- The arm that carries a sweeper's roller and its motor needs a hub on the lifting shaft.
- Datum: the arm's inner face, on the shaft's axis; distances run outwards.
- Arm: an 8 mm steel plate, from 0 to 8 mm; its hole is cut to suit the hub, and the two must become one piece.
- Shaft: 20 mm bright bar, ending at 36 mm, with a 6 mm cross hole at 22 mm for a spring pin 32 mm long. The hole points along the arm, at the roller's axis.
- The pin must come out again, for service.
- Torque: 111 N m, if the roller jams while the lift pushes at its peak.
- Dusty and damp. 200 a year.

The hub has to weld to the arm and take a cross pin, so it is a plain sleeve turned from S235. It runs from the arm's inner face to the shaft's end, 36 mm. That guides the arm over a long bore, and leaves 28 mm outside the plate, where the pin can be reached and driven out.

The outside is 32 mm, so the pin ends flush and nothing stands out. The walls are then 6 mm. At 111 N m each wall takes 111/(2 × 0.013) = 4.3 kN from the pin, on 6 × 6 mm, which is 119 MPa, half of yield. The pin itself sees 111/0.020 = 5.6 kN in each of its two shear planes.

The 6 mm cross hole lies at 22 mm, to match the shaft, and is 14 mm from the weld side of the arm. The hub is welded in with this hole pointing at the roller's axis, as the pin sets the arm's angle on the shaft. Powder coat follows welding, with the bore and the cross hole plugged: a coat of 0.08 mm would narrow the bore by 0.16 mm, and the shaft would not go in.

CAD program (CadQuery, mm):

```python
"""Drive arm hub."""

import cadquery as cq

LIFT_Y = -160
ARM_Y = 366
SHAFT_END = 402
CROSS_PINS = (LIFT_Y + 25, 388)

ARM_HUB = SHAFT_END - ARM_Y
length = ARM_HUB
pin = CROSS_PINS[1] - ARM_Y

hub = (
    cq.Workplane("XY")
    .circle(32 / 2)
    .circle(20 / 2)
    .extrude(length)
    .faces("<Z or >Z")
    .edges()
    .chamfer(0.5)
)
hub = hub.cut(cq.Workplane("YZ").center(0, pin).circle(6 / 2).extrude(32, both=True))

result = hub
```
